- Seals an aluminium camera housing at its bottom and at its lid, outdoors, to IP54 and -20 to 50 °C.
- The housing's wall is a frame of 166 x 140 mm outside with 4 mm corners. The wall is 5 mm thick. In each corner it widens to a boss that reaches 13.5 mm in from both outer faces.
- Each joint has only four M4 screws, one per corner, 8 mm in from both outer faces. They stand up to 150 mm apart.
- Round every screw is a metal spigot of 7 mm diameter, which stops the joint at a gap of 1 mm.
- The lid is a 6 mm plate. It comes off for service, so the seal should stay on the housing.
- Two per robot, 200 a year.

With screws only in the corners, the middle of each long side has nothing to press it down but the lid's own stiffness. Solid rubber would push back hard enough to bow the lid open there. Closed-cell foam needs little force and keeps water out of its own body.

The metal spigots fix the gap at 1 mm. Foam of 1.5 mm is squeezed by a third, which leaves some travel for a lid that is not quite flat.

The outline follows the wall exactly, 5 mm wide with its corner bosses, so nothing hangs into the housing or shows outside. Four holes of 7.2 mm pass the spigots with 0.1 mm to spare all round, and they also place the gasket.

A frame this thin would stretch if it were laid loose, so the sheet is self-adhesive on one side. It is laser-cut in one piece, without joints. The same piece serves both ends.

The model, in build123d:

```python
"""Head gasket."""

from build123d import *

SIDES = (-1, 1)  # right, left
HEAD_X, HEAD_HALF, HEAD_WALL, HEAD_R, HEAD_PORT = (-105, 61), 70, 5, 4, 8
HEAD_PORTS = [(x, s * (HEAD_HALF - HEAD_PORT)) for x in (HEAD_X[0] + HEAD_PORT, HEAD_X[1] - HEAD_PORT) for s in SIDES]
PILOT_D = 7
HEAD_FOAM_T = 1.5
ADD = Mode.ADD
CUT = Mode.SUBTRACT
Z = Vector(0, 0, 1)


def on(at, way=Z, across=None):
    """A place at a point, with its z along way."""
    return Plane(origin=at, z_dir=way, x_dir=across).location


def rods(spots, way, d, length, mode=ADD):
    with Locations(*[on(at, way) for at in spots]):
        Cylinder(d / 2, length, align=(Align.CENTER, Align.CENTER, Align.MIN), mode=mode)


def holes(spots, way, d, depth):
    rods(spots, way, d, depth, CUT)


def pad(length, width, r, at=(0, 0)):
    with BuildSketch() as sketch:
        with Locations(at):
            RectangleRounded(length, width, r)
    return sketch.sketch


def raise_from(plane, sketch, amount, mode=ADD, both=False):
    extrude(plane * sketch, amount=amount, dir=plane.z_dir, both=both, mode=mode)


def head_outline(r=HEAD_R):
    return pad(HEAD_X[1] - HEAD_X[0], 2 * HEAD_HALF, r, (sum(HEAD_X) / 2, 0))


def ported_room(length, width, ports, at=(0, 0), boss=5.5):
    """The inside of an extruded tube with a screw port in each corner."""
    with BuildSketch() as room:
        with Locations(at):
            Rectangle(length, width)
        for x, y in ports:
            with Locations((x + (boss if x > at[0] else -boss), y + (boss if y > at[1] else -boss))):
                RectangleRounded(4 * boss, 4 * boss, boss - 1, mode=CUT)
        fillet([v for v in room.vertices() if abs(abs(v.X - at[0]) - length / 2) < 0.01 or abs(abs(v.Y - at[1]) - width / 2) < 0.01], 1)
    return room.sketch


def head_wall():
    with BuildSketch() as wall:
        add(head_outline())
        add(ported_room(HEAD_X[1] - HEAD_X[0] - 2 * HEAD_WALL, 2 * (HEAD_HALF - HEAD_WALL), HEAD_PORTS, (sum(HEAD_X) / 2, 0)), mode=CUT)
    return wall.sketch


with BuildPart() as gasket:
    raise_from(Plane.XY, head_wall(), HEAD_FOAM_T)
    holes([(x, y, 0) for x, y in HEAD_PORTS], Z, PILOT_D + 0.2, HEAD_FOAM_T)

result = gasket.part
```
